- Outer wall and filling mouth of a sweet hopper, on top of a dispenser.
- It stands upright in a round recess, 110.6 mm across and 3 deep, and must lift off by hand for washing.
- Inside it, from the same floor, rises a cone 101.6 mm across and 56 high, which guides the sweets.
- Outside it, nuts on three rods at radius 60 must stay clear. They are undone once this part is off.
- Sweets of 14 mm are poured in from above and must not land outside the cone.
- Its rim may stand at most 110 mm over the recess's floor.
- No load beyond a hand's grip. Indoors.
- One a year.

A recess of 110.6 mm suits standard 110 mm drain pipe: 0.6 mm of play lets it lift off without tools. With a 3.2 mm wall its bore is 103.6 mm nominal, which passes over the 101.6 mm cone with 1 mm to spare all round. One sawn length of PVC, with a strip of plastic sheet inside, therefore makes the part, cheaper than a print of that size.

Only the length is mine to choose. I saw it to 66 mm, 10 mm above the cone's edge, so that poured sweets meet the pipe's lined wall and drop into the cone.

There are no holes and no fixings. The recess keeps it in place, and its foot stands flat on the floor. Drain pipe has no food approval, and a bare one would touch the sweets above the cone. So I line it with a loose strip of food-grade PP sheet, 0.2 mm thick, 66 mm high and about 325 mm long, trimmed until its ends butt. It springs out against the bore, and comes out for washing. It takes 0.4 of the 2 mm between bore and cone, and leaves 0.8 mm all round. The wall of such pipe may be up to 3.8 mm thick: the bore is then 102.4 mm, 0.8 mm wider than the cone, and the lining leaves 0.4 mm of that, so the pipe still passes over.

CAD program (CadQuery, mm):

```python
"""Upper pipe. Stands over the hopper cone in the round recess, and lifts off by hand to make room for undoing the nuts around it."""

import cadquery as cq

THIN = 3
PIPE_D = 110
PIPE_WALL = 3.2
PIPE_RIM = 351
COLLAR_Z = 201
LOW_RINGS, GAP_RINGS, DISC_RINGS = 5, 14, 5
OUTLET_Z = COLLAR_Z + (2 + LOW_RINGS) * THIN  # this and the next two are heights in the dispenser, layer by layer up to HOPPER_Z, the recess's floor
FLOOR_Z = OUTLET_Z + GAP_RINGS * THIN
HOOD_Z = FLOOR_Z + (1 + DISC_RINGS) * THIN
HOPPER_Z = HOOD_Z + THIN
UPPER_PIPE_LEN = PIPE_RIM - HOPPER_Z


def tube(d, wall, length):
    return cq.Workplane("XY").circle(d / 2).circle(d / 2 - wall).extrude(length)


pipe = tube(PIPE_D, PIPE_WALL, UPPER_PIPE_LEN)  # lined with a loose strip of food-grade PP sheet, 0.2 thick, not drawn

result = pipe
```
